Eleven of these go into every robot hand, 5,500 a year. Each turns a small gear motor's rotation into the push or pull that moves a joint. Distances run from the motor's mounting face.

The motor's shaft ends in a 1.5 mm hexagon that reaches to 5.7 mm. It must float, as the gearhead can't take thrust through its shaft; the nose ends at 3.5 mm. Two thrust bearings, 3 mm bore, 8 mm outside, 3.5 mm thick, sit at 3.7 to 7.2 mm and at 8.2 to 11.7 mm, with fixed seats on their outer sides: a 0.2 mm shim on the motor's threaded nose, and a wall at least 1 mm thick, whose 3.03 mm bore centres the screw. A bronze nut, No. 4-40, works beyond 12.7 mm. Its near face travels out to 27 mm, and 6 mm of thread must still be engaged there.

Axial force is up to 460 N either way. Greased, dry, indoors.

The screw must take 460 N both ways and pass none of it to the motor's shaft. Force toward the motor goes through the first bearing and the shim into its nose. A collar 4.6 mm in diameter and 1 mm thick fills the gap between the bearings. Its root shears over π × 3 × 1 = 9.4 mm², at 49 MPa.

At 5,500 a year, heading the collar up from wire and rolling the thread beats turning both from bar. 304 stainless forms well cold and doesn't rust. The 3 mm journals are ground.

The thread is 2.845 mm in diameter, smaller than the journals, so the outer bearing slips over it. Its core of about 2.07 mm carries 137 MPa at full load. It ends at 33.5 mm, which leaves 6.5 mm engaged with the nut farthest out.

The motor end has a broached hexagon, 1.53 mm across flats and 0.15 mm deeper than the shaft reaches. The shaft turns the screw but floats. Chip room below the hexagon ends at 6.9 mm, before the collar.

CAD program (CadQuery, mm):

```python
"""Lead screw."""

import math
import cadquery as cq

THRUST_BEARING = (3, 8, 3.5)
SHAFT_HEX = 1.5
SHAFT_END = 5.7
SOCKET, SOCKET_END, SOCKET_PILOT, PILOT_END = SHAFT_HEX + 0.03, SHAFT_END + 0.15, SHAFT_HEX + 0.05, SHAFT_END + 1.2
NOSE_END = 3.5
SHIM = (6, 8, 0.2)  # picked from a set to leave 0.02 of end play when the motor is tight on its face
COLLAR_D, COLLAR_WIDTH = 4.6, 1
SCREW_COLLAR = NOSE_END + SHIM[2] + THRUST_BEARING[2]
SCREW_SEAT = SCREW_COLLAR + COLLAR_WIDTH + THRUST_BEARING[2]
NUT_FLOOR = SCREW_SEAT + 1
SCREW_END = 33.5
SCREW_D = 2.845


def shaft_socket():
    """A broached hexagon for the end of a motor's shaft, with chip room under it."""
    nose = cq.Workplane("XY", origin=(0, 0, NOSE_END))
    hexagon = nose.polygon(6, 2 * SOCKET / math.sqrt(3)).extrude(SOCKET_END - NOSE_END)
    pilot = nose.circle(SOCKET_PILOT / 2).extrude(PILOT_END - NOSE_END)
    return hexagon.union(pilot)


end = SCREW_END

journal, top = THRUST_BEARING[0] / 2, SCREW_COLLAR + COLLAR_WIDTH
screw = (
    cq.Workplane("XZ")
    .polyline([
        (0, NOSE_END), (journal, NOSE_END), (journal, SCREW_COLLAR), (COLLAR_D / 2, SCREW_COLLAR), (COLLAR_D / 2, top), (journal, top),
        (journal, NUT_FLOOR - 0.3), (SCREW_D / 2, NUT_FLOOR - 0.2), (SCREW_D / 2, end), (0, end),
    ])
    .close()
    .revolve(360, (0, 0, 0), (0, 1, 0))
    .cut(shaft_socket())
)

result = screw
```
